Upright frame strip behind the edges of an air shower's inner covers: a nozzle panel between two hinged covers. Datum: opening's centreline (y 0), chamber face (x 0, depth behind it), floor.
- It joins the edge of a folded post at y 360 to 361.2, 7.1 mm deep, from z 45 to 2150.
- Nozzle panel: M5 screws at y 344, z 616 to 1684 at 267 pitch, through a 22 mm wide sponge gasket.
- With its screws out, the panel (about 100 N) hangs on two pins, one in each strip, at y 344, z 1600. Neck 5 mm, head 7 mm. It must unhook by lifting.
- The hinged covers' seals press at y 333 to 342. Their latch cams reach y 345 and close 8.3 mm behind the chamber face; the latch bodies extend to y 323.
- Air pushes the panel outward with about 330 N over 14 screws.
- Isopropanol, 85% humidity.
- 1200 a year, for left and right edges.

One strip has to seal three covers, hold the panel's screws and give the latches something to grip. A flat strip of 1.21 mm stainless 304 does this: its front lies at the 7.1 mm seat and its back at 8.3 mm, where the cams close.

It runs unbroken for 2105 mm, so the seals cross no joint along the upright. It is 31.2 mm wide, from y 330 to the outside of the post's edge, where it is welded. The gasket covers y 333 to 355 and keeps 3 mm of steel at the inner edge. The cams overlap the strip by 15 mm, and the latch bodies clear it by 7 mm.

Five 6.4 mm holes take pressed-in M5 nuts. Each screw sees only about 330 / 14 = 24 N from the air.

The hanger hole is 9 mm, centred 2 mm above the pin. The 7 mm head passes through, then the neck drops to the bottom and the head catches by 1 mm. Being flat, the strip turns round to serve either edge.

The model, in CadQuery:

```python
"""Cover lip. x = 0 is the middle of the sheet, 7.7 mm behind the chamber face; y and z run from the opening's centreline and the floor."""

import cadquery as cq

SKIN = 1.21
CLINCH_HOLE = {3: 4.2, 4: 5.4, 5: 6.4, 6: 8.7}
HEIGHT = 2250
BASE_H = 45
ROOF_H = 100
CEILING = HEIGHT - ROOF_H
REBATE_Y = 360
LIP_Y = 330
LOW_SEAM, HIGH_SEAM = 600, 1700
COVER_SCREW_Y = 344
RAIL_SCREW = 16
PANEL_ROWS = 5
HANGER_Z = 1600
HANGER_NECK = 5
HANGER_HOLE = 9

LIP_NUTS = [(COVER_SCREW_Y, LOW_SEAM + RAIL_SCREW + (HIGH_SEAM - LOW_SEAM - 2 * RAIL_SCREW) * k / (PANEL_ROWS - 1)) for k in range(PANEL_ROWS)]


result = (
    cq.Workplane("YZ", origin=(-SKIN / 2, 0, 0))
    .moveTo(LIP_Y, BASE_H)
    .rect(REBATE_Y + SKIN - LIP_Y, CEILING - BASE_H, centered=False)
    .pushPoints(LIP_NUTS)
    .circle(CLINCH_HOLE[5] / 2)
    .pushPoints([(COVER_SCREW_Y, HANGER_Z + (HANGER_HOLE - HANGER_NECK) / 2)])
    .circle(HANGER_HOLE / 2)
    .extrude(SKIN)
)
```
